- Port half of a drone's elevator. It takes the servo's push and passes half of it on to the starboard half, which turns with it.
- Datum: hinge line, at the middle hinge rib (1.5 mm thick, a lug of 6 mm radius).
- Hinge: 6 mm carbon tube, 30 degrees each way.
- End rib: its face is 345.25 mm to port.
- Starboard half: begins 1.35 mm to starboard, has a pocket 3.2 mm thick and 7 mm deep, 22 to 38 mm behind the hinge line, and is glued on.
- Stabilizer skins: inner faces 6.6 mm from the hinge line; trailing edge 61.5 mm behind it.
- Pushrod: its ball link bears on a face 15.75 mm to port, 26 mm below the hinge line, with an M2 screw.
- Load at servo stall: 77 N in the pushrod at neutral, 89 N at full travel.
- Salt water runs in and out.
- 20 a year.

One print in PA12 gives the hollow surface, the horn and the link to the other half without a joint between them.

The horn is 3.5 mm thick and broadens toward the surface. Twelve millimetres below the hinge line it is about 13 mm wide, and 77 N at a 14 mm lever gives 11 MPa there. At full travel the rod also pulls along the horn, nearly 5 mm to one side of its middle, which makes it about 25 MPa. It stands on a solid block, the first 18 mm of the surface, so the thin wall never sees that load. The rest is hollow, with 0.9 mm walls and ribs.

Behind the middle hinge the body bridges past the lug, from 18 mm aft of the hinge line. A tongue 3 mm thick and 16 mm wide goes on from there into the starboard half. The lug then sits between the halves with 0.6 mm a side and locates both. The far end has 3 mm of play for heat and print scatter.

The nose radius is 0.6 mm inside the skins. A 4 mm channel joins every bay to the open ends, but it runs at half their height: with the tail level, it alone would leave water up to 3 mm deep, about 19 g in all. So each of the three bays also has a 4 mm hole through the middle of its lower wall, 6 mm behind the hinge line, where it just clears the hinge tube. Below the holes' edges there is room for 0.3 mm of water, about 0.3 g in all.

The model, in FreeCAD:

```python
"""Port elevator. x runs to port from the middle hinge rib, y aft, z up; the hinge line is at y = 110.7, z = 0."""

import math
import FreeCAD as App
import Part
from FreeCAD import Vector

BOND = 0.1  # glue line on a face
SIDES = PORT, STARBOARD = 1, -1
SKIN, RIB_T, TRAILING = 1, 1.5, 0.7  # TRAILING: half the trailing edge's thickness
TAIL_CHORD, TAIL_THICK = 246, 0.11
HINGE, HINGE_D = 0.75, 6
END_RIB, END_GAP, END_PLAY, HORN_T, ARM_T = 10, 0.6, 3, 3.5, 2.5  # the gap is at the middle hinge, the play at the ends
BRIDGE, TENON = 18, (22, 38, 3, 7)  # behind the middle hinge; tenon: from and to, aft of the hinge line, thickness, depth
ELEVATOR_HINGES = (-346, 0, 346)
DRAIN_D = 4
ELEVATOR_LINK_X = 17
HORN = 26


def spread(a, b, count):
    return [a + (b - a) * k / (count - 1) for k in range(count)]


def slab(x0, x1, y0, y1, z0=-100, z1=700):
    return Part.makeBox(x1 - x0, y1 - y0, z1 - z0, Vector(x0, y0, z0))


def hinge_point(x):
    return Vector(x, (HINGE - 0.3) * TAIL_CHORD, 0)


def nose_radius():
    t = HINGE
    half = 5 * TAIL_THICK * TAIL_CHORD * (0.2969 * math.sqrt(t) - 0.126 * t - 0.3516 * t ** 2 + 0.2843 * t ** 3 - 0.1036 * t ** 4) + TRAILING * t
    return half - SKIN - 0.6


def surface_section(x, wall):
    """A round nose about the hinge, and two tangents to the trailing edge."""
    centre, r = hinge_point(x), nose_radius() - wall
    reach = (1 - HINGE) * TAIL_CHORD
    taper = math.asin((r + wall - TRAILING) / reach)
    touch = [centre + Vector(0, r * math.sin(taper), side * r * math.cos(taper)) for side in SIDES]
    end = [centre + Vector(0, reach * (0.88 if wall else 1), side * (0.4 if wall else TRAILING)) for side in SIDES]
    nose = Part.Arc(touch[0], centre - Vector(0, r, 0), touch[1]).toShape()
    tail = Part.makePolygon([touch[1], end[1], end[0], touch[0]])
    return Part.Face(Part.Wire([nose] + tail.Edges))


def piece(a, b, wall):
    return surface_section(a, wall).extrude(Vector(b - a, 0, 0))


def horn(x):
    """The horn's arm and its eye, from x to port."""
    hinge = hinge_point(x)
    points = [(5, -1), (4.5, -12), (-3.5, 2.5 - HORN), (4.2, -HORN - 1.2), (26, -2), (26, -1)]
    outline = [hinge + Vector(0, y, z) for y, z in points]
    arm = Part.Face(Part.makePolygon(outline + outline[:1])).extrude(Vector(HORN_T, 0, 0))
    eye = hinge + Vector(0, 0, -HORN)
    arm = arm.fuse(Part.makeCylinder(4.5, HORN_T, eye, Vector(1, 0, 0))).removeSplitter()
    return arm.cut(Part.makeCylinder(1.1, HORN_T + 2, eye - Vector(1, 0, 0), Vector(1, 0, 0)))


def surface(lug, x1, link_x):
    """One length of elevator between two hinge ribs: hollow, ribbed, and free on the hinge tube.
    The one with the horn bridges the middle hinge, which locates both, and its tenon is bonded in the other; their far ends are free to grow."""
    gap = RIB_T / 2 + END_GAP
    x0, x1 = lug + gap, x1 - RIB_T / 2 - END_PLAY
    hinge_y = hinge_point(lug).y
    start, end, thickness, depth = TENON
    tenon = slab(lug - gap - depth, lug + gap + depth, hinge_y + start, hinge_y + end, -thickness / 2, thickness / 2)

    flap = piece(lug - gap + BOND, x1, 0)
    flap = flap.cut(slab(lug - gap, lug + gap, 0, hinge_y + BRIDGE))
    flap = flap.fuse(tenon).removeSplitter()

    horn_rib = link_x + (HORN_T - ARM_T) / 2  # a horn stands on a rib
    ribs = [x0 + END_RIB - 2, horn_rib, *spread(x0, x1, 4)[1:3], x1 - END_RIB + 2]
    for a, b in zip(ribs, ribs[1:]):
        if b - a > END_RIB:
            flap = flap.cut(piece(a + 2, b - 2, 0.9))
            # through the lower wall only, for the water below the long drain
            flap = flap.cut(Part.makeCylinder(DRAIN_D / 2, 8, hinge_point((a + b) / 2) + Vector(0, 6, -8)))

    flap = flap.fuse(horn(link_x - ARM_T / 2)).removeSplitter()
    flap = flap.cut(Part.makeCylinder(HINGE_D / 2 + 0.125, 800, hinge_point(x0 - 400), Vector(1, 0, 0)))
    flap = flap.cut(Part.makeCylinder(2, 800, hinge_point(x0 - 400) + Vector(0, 14, 0), Vector(1, 0, 0)))  # drain
    return flap.removeSplitter()


result = surface(*ELEVATOR_HINGES[1:], ELEVATOR_LINK_X)
Part.show(result)
```
